- Closes the lower rear of a welded steel cabinet, below its service door, and carries the outside electrical connections.
- Datum: middle of the cabinet's lower rear edge, on the outer face; x toward the door's hinges, z up.
- The side walls' rear flanges end at x = ±295 mm. The 2 mm floor meets the sill's inner face at z = 0 to 2. The door's lower edge is at z = 73.
- All connections lie at z = 36. Mains inlet at x = -190: opening 47.5 wide by 27.5 mm high, corner radius 2 at most, two M3 screws 40 mm apart, one above the other. Inward M5 earth stud at x = -135. Pedal socket with M16 thread at x = -90.
- A power unit of about 16 kg is lifted in over the top edge and may be set down on it.
- Indoors, 15 to 35 °C. 150 a year.

The sill has to become one piece with the floor and both side walls, so it is 1.5 mm DC01 steel, laser cut, bent, welded in and then powder coated.

It is 590 mm long, which fills the space between the two flanges, and 70 mm high, which leaves a 3 mm gap under the door.

The top 15 mm is bent inward. That stiffens the only edge that is not welded, and the power unit's 160 N then rests on a rounded bend of 3 mm radius instead of a raw sheet edge.

The inlet's opening is 47.5 x 27.5 mm with 1 mm corners. A 1.5 mm sheet would give an M3 screw only three turns of thread (1.5/0.5), so the two fixing holes are 4.2 mm, for press-in nuts. The earth stud is pressed into a 5 mm hole. Powder insulates and clogs threads, so nuts and stud go in before the coating and are masked, and a ring of 12 mm diameter round the stud stays bare on the inside, for the earth lug. The pedal socket passes a 16.2 mm hole, 0.2 mm over its thread.

CAD program (build123d, mm):

```python
"""Rear sill. x and z run as in the brief and y to the rear; the brief's datum lies at y = 550, z = 100."""

from build123d import *

X, Y, Z = Vector(1, 0, 0), Vector(0, 1, 0), Vector(0, 0, 1)
DOWN = (Align.CENTER, Align.CENTER, Align.MAX)
CUT = Mode.SUBTRACT
T = 1.5
T2 = 2
CLINCH_HOLE = {3: 4.2, 4: 5.4, 5: 6.4, 6: 8.7}
HALF, DEPTH = 325, 550
BASE_Z = 100
REAR_FLANGE = 30
JAMB = HALF - REAR_FLANGE
SILL_TOP = 170
PORT_Z, INLET_X, EARTH_X, PEDAL_X = 136, -190, -135, -90
INLET_CUT_W = 27.5  # cut-out, upright in the sill: the inlet lies on its side
INLET_CUT_H = 47.5  # cut-out, along the sill


def facing(at, way, across=None):
    """A place whose z points along way."""
    return Location(Plane(origin=at, z_dir=way, x_dir=across or (Y if abs(way.X) > 0.9 else X)))


def grid(dx, dy, nx=2, ny=2):
    return [Pos((i - (nx - 1) / 2) * dx, (j - (ny - 1) / 2) * dy) for i in range(nx) for j in range(ny)]


def pair(dx):
    return grid(dx, 0, 2, 1)


def on(bases, places):
    """Each of the places, on each of the bases."""
    return [base * place for base in (bases if isinstance(bases, list) else [bases]) for place in places]


def holes(places, d, depth=T2):
    """Holes that enter at the places, against their z."""
    with Locations(*places):
        Cylinder(d / 2, depth, align=DOWN, mode=CUT)


def folded(points, t=T):
    """The section of a bent sheet. One face follows the points, and the metal lies to their left."""
    line = [Vector(*p) for p in points]
    ways = [(b - a).normalized() for a, b in zip(line, line[1:])]
    left = [Z.cross(way) for way in ways]
    other = [p + (a + b) * (t / (1 + a.dot(b))) for p, a, b in zip(line, left[:1] + left, left + left[-1:])]
    with BuildSketch() as section:
        Polygon(*[(p.X, p.Y) for p in line + other[::-1]], align=None)
        for k in range(1, len(line) - 1):
            radii = (2 * t, t) if ways[k - 1].cross(ways[k]).Z > 0 else (t, 2 * t)
            for corner, radius in zip((line[k], other[k]), radii):
                fillet(section.vertices().sort_by_distance(corner)[0], radius)
    return section.sketch


INLET = facing((INLET_X, DEPTH, PORT_Z), Y, Z)
INLET_FIX = on(INLET, pair(40))
EARTH, PEDAL_PORT = (facing((x, DEPTH, PORT_Z), Y) for x in (EARTH_X, PEDAL_X))

with BuildPart() as sill:
    extrude(Plane.YZ * folded([(DEPTH, BASE_Z), (DEPTH, SILL_TOP), (DEPTH - 15, SILL_TOP)]), JAMB, both=True)
    with BuildSketch(Plane(INLET)):  # IEC 60320 C14 inlet with switch and fuse
        RectangleRounded(INLET_CUT_W, INLET_CUT_H, 1)
    extrude(amount=-T, mode=CUT)
    holes(INLET_FIX, CLINCH_HOLE[3])
    holes([EARTH], 5)
    holes([PEDAL_PORT], 16.2)

result = sill.part
```
